Inside a turning rotor sleeve, this nut drives a sliding lead screw with up to 222 N in either direction and about 152 N mm of torque. The screw is right-handed Acme with two starts, 1.2192 mm pitch, 29° flanks, 5.54 mm outside and 4.2 mm at the root; from the nut's middle, the sleeve offers a chamber 7.8 mm across and 15 mm long, open at both ends to a 6.3 mm bore, with three 3 mm cross holes 4.8 mm apart through both walls, ending at a 12 mm outside diameter and, on one side, at a flat 5.1 mm from the axis. It runs greased, may reach 115 °C, should lose no more than 0.1 mm on reversal, and is needed 20,000 times a year.

A greased nylon against a metal screw runs quietly and wears slowly, so the nut is PA6. It is moulded directly in the sleeve, through the middle cross hole, on a threaded core that is then wound out. That centres the thread in the sleeve and leaves a moulded skin on its flanks.

The plastic fills the cross holes and forms six pegs. They carry the thrust at 222 / 42 ≈ 5 MPa in shear, and the torque too, without adhesive.

The thread is 4.4 mm inside and 5.64 mm at its bottom, so root and crest stay clear and only the flanks touch. Between the mouths, which open to 5.8 mm, the straight flanks share about 74 mm², or 3 MPa. Backlash is 0.08 mm, inside the limit, and leaves room for the nylon to grow with heat and damp. The core has to allow for shrinkage; that and the nut's life at 115 °C must still be proved.

The model, in build123d:

```python
"""Nut."""

import math
from build123d import *

SEAT_D = 12.0
KEY_W, KEY_FLOOR = 4.0, 5.1  # keyway in the sleeve's outside; its floor from the axis
COLLAR_D = 13.2
NUT_D, NUT_L = 7.8, 15.0
PEG_D, PEG_PITCH, PEGS = 3.0, 4.8, 3  # cross holes that the nut's plastic fills
SCREW_D = 5.54
PITCH = 1.2192
STARTS = 2
LEAD = STARTS * PITCH
FLANK_ANGLE = 29.0
NUT_MINOR_D, NUT_MAJOR_D = 4.4, 5.64
NUT_GROOVE_W = 0.51  # at its bottom; leaves 0.08 of backlash, for the nylon's change in length with heat and damp
NUT_MOUTH_D = 5.8
PEG_ZS = [PEG_PITCH * (k - (PEGS - 1) / 2) for k in range(PEGS)]


def slope(degrees):
    return math.tan(math.radians(degrees))


FROM_Y = (Align.CENTER, Align.MIN)


def keyway(width, floor):
    with BuildSketch() as way:
        with Locations((0, floor)):
            Rectangle(width, COLLAR_D, align=FROM_Y)
    return way.sketch


def seat_section(play=0.0, clear=0.0):
    """Round, less the keyway on +y."""
    with BuildSketch() as section:
        Circle((SEAT_D + play) / 2)
        add(keyway(KEY_W - play, KEY_FLOOR + clear), mode=Mode.SUBTRACT)
    return section.sketch


def pegs():
    with BuildPart() as holes:
        with BuildSketch(Plane.XZ):
            with Locations(*[(0, z) for z in PEG_ZS]):
                Circle(PEG_D / 2)
        extrude(amount=SEAT_D, both=True)
    return holes.part


def groove_section(bottom_d, bottom_w, open_d):
    """(radius, z) of an Acme groove's corners."""
    open_w = bottom_w + abs(open_d - bottom_d) * slope(FLANK_ANGLE / 2)
    return [(bottom_d / 2, -bottom_w / 2), (open_d / 2, -open_w / 2), (open_d / 2, open_w / 2), (bottom_d / 2, bottom_w / 2)]


def one_turn(section):
    """A section on +x at z = 0, swept once round the helix."""
    with BuildPart() as groove:
        with BuildLine() as turn:
            Helix(LEAD, LEAD, SCREW_D / 2)
        sweep(Plane.XZ * section, path=turn.line, is_frenet=True)
    return groove.part


def nut_blank():
    """What the plastic fills of the sleeve."""
    with BuildPart() as blank:
        add(pegs())
        extrude(seat_section(), amount=NUT_L, both=True, mode=Mode.INTERSECT)
        Cylinder(NUT_D / 2, NUT_L)
    return blank.part


# Moulded inside the sleeve on an oversize threaded core, so that its flanks keep their skin; it shrinks to the screw's lead and tight onto its outer pegs
reach = math.ceil(NUT_L / 2 / PITCH) + 1
with BuildPart() as nut:
    add(nut_blank())
    Hole(NUT_MINOR_D / 2)
    chamfer(nut.edges().filter_by(GeomType.CIRCLE).filter_by(lambda edge: abs(edge.radius - NUT_MINOR_D / 2) < 0.01), (NUT_MOUTH_D - NUT_MINOR_D) / 2)
    with BuildSketch(mode=Mode.PRIVATE) as section:
        Polygon(*groove_section(NUT_MAJOR_D, NUT_GROOVE_W, NUT_MINOR_D - 0.2), align=None)
    groove = one_turn(section.sketch)
    with Locations(*[(0, 0, (k + 0.5) * PITCH) for k in range(-reach - STARTS, reach)]):
        add(groove, mode=Mode.SUBTRACT)

result = nut.part
```
